- Front half of a toy cat's belt, with a big buckle through which the parent moves the off/language knob.
- Datum: the shirt's side seam plane and the belt's mid height.
- Shirt: round, with its axis 1.2 mm behind the seam. Radius 64.8 mm at 8 mm below mid height, 63.9 mm at mid height and 60.9 mm at 8 mm above. The rear belt continues from the seam.
- Knob: 11 × 8.4 mm, centred 0.5 mm above mid height, sliding 8 mm sideways. Its tip is 68.3 mm in front of the seam.
- Two sockets in the shirt, 52.5 mm either side of centre, 5.6 mm across, open to the front. Their floors, 1.6 mm thick, lie 26.1 mm in front of the seam, with holes for 2.6 × 8 mm screws driven from inside.
- A child may pull with 90 N; no screw may show. Expect drops.
- 60,000 a year.

PP suits a thin band that wraps half the body and gets dropped. The band is 1.3 mm thick, 16.4 mm high at the seam and 14.9 mm at the buckle, and follows the shirt with a 0.1 mm gap. Because the shirt's axis lies behind the seam, the band's ends lean about 1° to the draw, so it leaves a plain two-part mould.

Two bosses on the inside, 5.4 mm across, reach down into the shirt's sockets and take the screws from behind. Their pilot holes end under the band, so the outside stays clean. With 90 N on the middle of the buckle, each screw carries 45 N. But the band is free for 39 mm past each boss, and a child can lift that end and pull there. The thin band then folds beside the boss, so the pull acts up to about 5 mm outside the screw and tips the boss on its inner edge, 2.7 mm to the other side: that one screw carries up to 90 × (5 + 2.7) / 2.7 = 257 N. It has about 4 mm of full thread in its boss; at 15 MPa in shear, PP holds π × 2.6 × 4 × 15 = 490 N, so the belt stays on, though its end will be left bent.

The buckle is 31 × 23 mm, taller than the band so that it reads as a buckle, and leans back 10°. It is hollow with 1.4 mm walls, to avoid a sink mark and leave room for the knob. Its slot, about 20 × 9.4 mm, clears the knob over its whole travel. The face lies 65.5 mm in front of the seam, so the knob stands 2.8 mm proud for a finger.

The model, in build123d:

```python
"""Belt front. The origin lies on the floor under the toy, in the seam plane; z points up, the front is toward -Y, and the belt's mid height is at z = 91."""

import functools
import math
from build123d import *

DRAFT = 1.0  # bosses, ribs and deep pockets
FAR = 150  # past any piece
SCREW_D = 2.6
PILOT = 0.8  # pilot hole for each mm of screw
BOSS_D, SMALL_BOSS_D = 5.4, 4.6
WELL_FLOOR = 1.6
BUTTON_PLAY = 0.3
SHIRT = [(20, 54), (67.3, 56.2), (63.9, 93), (40.3, 140.4), (25, 141)]
HEM_R, WAIST_R = 9.5, 30
SET_BACK = 1.2  # each half's axis lies behind the seam, for draft
LEVEL_DRAFT = 0.7  # level faces of those halves slope away from the seam
BELT_Z, BELT_H, BELT_T, BELT_GAP = 91, 16.4, 1.3, 0.1
BELT_SCREW = (52.5, 24.5)
BUCKLE, BUCKLE_Y, BUCKLE_LEAN = (31, 23), -65.5, 10
KNOB = (11, 8.4)
SLIDE_TRAVEL = 8
KNOB_Z = 91.5


def facing(x, y, z, way):
    """A place whose z axis points to the back (1) or to the front (-1)."""
    return Pos(x, y, z) * Rot(-90 * way, 0, 0)


BELT_SEATS = {way: [facing(s * BELT_SCREW[0], way * BELT_SCREW[1], BELT_Z, -way) for s in (1, -1)] for way in (1, -1)}


def slab(x0=-FAR, x1=FAR, y0=-FAR, y1=FAR, z0=-FAR, z1=2 * FAR):
    return Solid.make_box(x1 - x0, y1 - y0, z1 - z0, Plane((x0, y0, z0)))


def beyond(way, y=0.0):
    """All that lies behind (1) or before (-1) y."""
    return slab(y0=y) if way > 0 else slab(y1=y)


def below(z):
    """What lies under a front half's floor at that height."""
    return Pos(0, 0, z) * Rot(-LEVEL_DRAFT, 0, 0) * slab(z1=0)


def above(z):
    """What lies over a front half's roof at that height."""
    return Pos(0, 0, z) * Rot(LEVEL_DRAFT, 0, 0) * slab(z0=0)


def drafted(sketch, z0, z1, draft=DRAFT):
    """A sketch of lines and arcs laid at z0, widening by draft toward z1."""
    face = Pos(0, 0, z0) * sketch.face()
    face = face if face.normal_at().Z * (z1 - z0) > 0 else -face
    return Solid.extrude_taper(face, (0, 0, z1 - z0), -draft) if draft else Solid.extrude(face, (0, 0, z1 - z0))


def turned(points, smooth=False):
    """A body turned about z from its outline (radius, z); smooth runs one curve through all but the first and the last point."""
    with BuildPart() as body:
        with BuildSketch(Plane.XZ):
            with BuildLine():
                if smooth:
                    Spline(*points[1:-1])
                    Polyline(points[-2], points[-1], points[0], points[1])
                else:
                    Polyline(*points, close=True)
            make_face()
        revolve(axis=Axis.Z)
    return body.part


def slot_outline(w, h):
    with BuildSketch() as outline:
        SlotOverall(w, h)
    return outline.sketch


def plate_outline(w, h, radius):
    with BuildSketch() as outline:
        RectangleRounded(w, h, radius)
    return outline.sketch


def boss(seat, long, gap=WELL_FLOOR, screw=SCREW_D):
    """A boss whose tip lies gap under the seat, cored right through, with a lead-in."""
    d, hole = BOSS_D if screw == SCREW_D else SMALL_BOSS_D, PILOT * screw / 2
    grow = long * math.tan(math.radians(DRAFT))
    return seat * turned([(hole + 0.3, -gap), (d / 2, -gap), (d / 2 + grow, -gap - long), (hole - 0.7 * grow, -gap - long), (hole, -gap - 0.3)])


@functools.cache
def trunk(inset):
    """The shirt's round body, on the axis of the front half."""
    with BuildPart() as body:
        with BuildSketch(Plane.YZ) as outline:
            Polygon(*SHIRT, *[(-r, z) for r, z in SHIRT[::-1]], align=None)
            for (_, z), radius in zip(SHIRT[1:3], (HEM_R, WAIST_R)):
                fillet([v for v in outline.vertices() if abs(v.Y - z) < 1e-6], radius)
            if inset:
                offset(amount=-inset, kind=Kind.INTERSECTION)
            split(bisect_by=Plane.YZ)
        revolve(axis=Axis.Z)
    return Pos(0, SET_BACK, 0) * body.part


def belt_band(inner):
    with BuildPart() as band:
        add(trunk(-BELT_GAP - BELT_T))
        add([beyond(1, -BELT_GAP), below(BELT_Z - BELT_H / 2), above(BELT_Z + BELT_H / 2)], mode=Mode.SUBTRACT)
        add(trunk(inner), mode=Mode.SUBTRACT)
    return band.part


def buckle_body(inset):
    with BuildPart() as body:
        add(facing(0, 0, BELT_Z, 1) * drafted(plate_outline(BUCKLE[0] - 2 * inset, BUCKLE[1] - 2 * inset, 3 - inset), BUCKLE_Y - 3, -45, 2))
        add(Pos(0, BUCKLE_Y + inset, BELT_Z) * Rot(-BUCKLE_LEAN, 0, 0) * beyond(-1), mode=Mode.SUBTRACT)
        if not inset:
            fillet(body.faces().sort_by(Axis.Y)[0].edges(), 1)
    return body.part


def knob_slot(play, y0, y1):
    return facing(0, 0, KNOB_Z, 1) * drafted(slot_outline(KNOB[0] + SLIDE_TRAVEL + 2 * play, KNOB[1] + 2 * play), y0, y1)


def belt_boss(seat):
    return boss(seat, 20) & trunk(-BELT_GAP - BELT_T / 2)


with BuildPart() as belt:
    add([belt_band(-BELT_GAP), buckle_body(0) - trunk(-BELT_GAP)])
    add([buckle_body(BELT_T + 0.1), knob_slot(BUTTON_PLAY + 0.1, -72, -60)], mode=Mode.SUBTRACT)
    add([belt_boss(seat) for seat in BELT_SEATS[-1]])

result = belt.part
```
